When the levelling feet are taken off our 130 kg turntable, its base must still stand on something. That is this part's job, one near each corner, 160 a year.

Take the base's flat underside as datum. Each pad has an M12 tapped hole in the aluminium, 18 mm from the base's end, with 21 mm of full thread. With the feet on, the floor is 25 mm below the datum, and the feet can lower the base by another 2 mm; the pad must not touch then. The bare foot studs hang 21 mm down, and the pad must reach as far so that they don't carry the base alone.

Keep within 40 mm of the hole's axis, because a foot turns beside it. On an uneven floor two pads may carry everything, 640 N each. It has to go in and out with an ordinary spanner.

The height follows from the floor. With the base lowered by 2 mm there are 23 mm left, so a 21 mm pad stays 2 mm clear and ends level with the foot studs.

I make pad and stud in one piece from C45, turned and then blackened. An 18 mm long M12 stud fits the 21 mm of thread without bottoming. A 4.15 mm relief under the shoulder lets the pad seat flat on the base.

The body is turned to 51 mm and milled to a hexagon 46 mm across flats, a standard spanner size. The full hexagon would measure 53 mm over its corners, so these stay round. The pad overhangs the base's end a little, which leaves about 1,550 mm² on the aluminium, so 640 N presses with only 0.4 MPa. Chamfers of 1 mm take the sharp points off the corners at both faces.

CAD program (build123d, mm):

```python
"""Corner pad."""

from build123d import *

PITCH = {3: 0.5, 4: 0.7, 5: 0.8, 6: 1, 8: 1.25, 10: 1.5, 12: 1.75, 16: 2}  # ISO 261 coarse
LEAD_IN = 1
STUD_THREAD, STUD_L = 12, 18  # of foot studs and corner pads, in the base
CORNER_PAD_D = 51
CORNER_PAD_FLATS = 46
CORNER_PAD_H = 21
RELIEF_W = 4.15


def half_section(*points):
    """The half section of a turned piece, from its corners: (diameter, z) or (diameter, z, chamfer)."""
    with BuildSketch(Plane.XZ) as section:
        with BuildLine():
            Polyline(*[(p[0] / 2, p[1]) for p in points], close=True)
        make_face()
        for d, z, size in (p for p in points if len(p) == 3):
            chamfer(section.vertices().sort_by_distance((d / 2, z, 0))[0], size)
    return section.sketch


def groove(d, depth, z, width):
    """Four corners of a groove in a round face, in rising z; a negative depth makes it smaller."""
    return [(d, z), (d + 2 * depth, z), (d + 2 * depth, z + width), (d, z + width)]


def studded_section(d, height):
    """A piece that hangs under z = 0, with a threaded stud and its relief on top."""
    relief = groove(STUD_THREAD, -0.75 * PITCH[STUD_THREAD], 0, RELIEF_W)[1:]
    return half_section((0, -height), (d, -height, LEAD_IN), (d, 0, LEAD_IN), *relief, (STUD_THREAD, STUD_L, LEAD_IN), (0, STUD_L))


with BuildPart() as pad:
    revolve(studded_section(CORNER_PAD_D, CORNER_PAD_H), Axis.Z)
    with BuildSketch():
        RegularPolygon(CORNER_PAD_FLATS / 2, 6, major_radius=False)
    extrude(amount=CORNER_PAD_H, both=True, mode=Mode.INTERSECT)

result = pad.part
```
